- This link drives a vacuum valve's carriage from a pair of swinging levers, and locks the valve shut without air.
- Datum: the knee pin, which joins it to the levers. The carriage's stud is 50 mm away. Both are 5.96 mm in diameter. They and the stop pin are 17-4PH with a DLC coat that stays slippery in vacuum.
- The levers are 5.4 mm apart; the stud leaves 5.4 mm under its clip.
- A 5.96 mm stop pin fixed between the levers sits 13 mm from the knee: 12 mm back towards the levers' pivot and 5 mm to the side.
- The link must come to rest on that pin when it has swung 3° past the levers' straight line.
- As the valve opens, the link folds back 157.8° from that rest, on the side of the levers away from the stop pin. Play at the cylinder's end stop can add 0.5°.
- Carriage held 1.2 mm short of shut at 7 bar: 3,520 N × 16.9/23.8 mm = 2.5 kN of compression.
- Locked with the air off: about 120 N on the stop pin.
- 40,000 cycles in vacuum, no grease, 200 °C bake.
- 300 a year.

The link pushes the carriage and also sets where the knee stops. Doing both in one flat piece fixes the 3° by its outline and holes, with nothing to adjust. It is cut from 5 mm 304, which leaves 0.2 mm on each side between the levers.

The body is 13 mm wide with 6 mm reamed holes 50 mm apart. At 2.5 kN each pin bears with 2,500/(6 × 5) = 83 MPa, and the body between the holes sees 2,500/(13 × 5) = 38 MPa.

At the knee end a solid dog grows from the link's side and hooks round to the stop pin. Its cradle has a 3 mm radius, centred 13 mm from the knee, and is 1 mm deep. The pin therefore beds on a curved face instead of a corner, which would wear and let the angle drift.

The round end of the link stays 3.5 mm clear of the stop pin. The straight side opposite the dog would not if it were plain: with the valve fully open it would come within 13 × sin 47.8° − 6.5 − 2.98 = 0.15 mm. The end stop's play would cut that to 0.07 mm, which pin play and the cut edge's tolerance can use up, so the link could jam on the pin. That side therefore has a relief 0.5 mm deep, from 5 to 13 mm from the knee towards the stud. It leaves 0.65 mm, or 0.57 mm with the end stop's play. Even without the dog's root, the body would be 12.5 mm wide there and see 2,500/(12.5 × 5) = 40 MPa.

The model, in build123d:

```python
"""Lower link."""

from math import atan2, degrees
from build123d import *

LOWER_L = 50
STOP = Vector(-12, 5)
OVER_CENTRE = 3
LINK_T = 5
LINK_R = 6.5
PIN_D = 6
RELIEF_FROM, RELIEF_TO, RELIEF_DEPTH = 5, 13, 0.5
CUT, ON_FLOOR = Mode.SUBTRACT, (Align.CENTER, Align.CENTER, Align.MIN)


def disc(d, z0, z1, mode=Mode.ADD, at=((0, 0),)):
    with Locations(*[(x, y, z0) for x, y in at]):
        Cylinder(d / 2, z1 - z0, align=ON_FLOOR, mode=mode)


def make_link(length, radius, pin):
    with BuildPart() as link:
        with BuildSketch():
            SlotCenterPoint((length / 2, 0), (length, 0), 2 * radius)
        extrude(amount=LINK_T)
        disc(pin, 0, LINK_T, CUT, [(0, 0), (length, 0)])
    return link.part


with BuildPart() as link:
    add(make_link(LOWER_L, LINK_R, PIN_D))
    with BuildSketch(), Locations(Rot(0, 0, degrees(atan2(STOP.Y, STOP.X)) - OVER_CENTRE)):
        Polygon((16, -2), (4, -2), (-4, -5), (-12, -15), (6, -15), (14, -7), align=None)  # dog
        with Locations((STOP.length, 0)):
            Circle(PIN_D / 2, mode=CUT)  # cradle for the stop pin
    extrude(amount=LINK_T)
    with Locations(((RELIEF_FROM + RELIEF_TO) / 2, -LINK_R, 0)):  # relief that clears the stop pin at full open
        Box(RELIEF_TO - RELIEF_FROM, 2 * RELIEF_DEPTH, LINK_T, align=ON_FLOOR, mode=CUT)

result = link.part
```
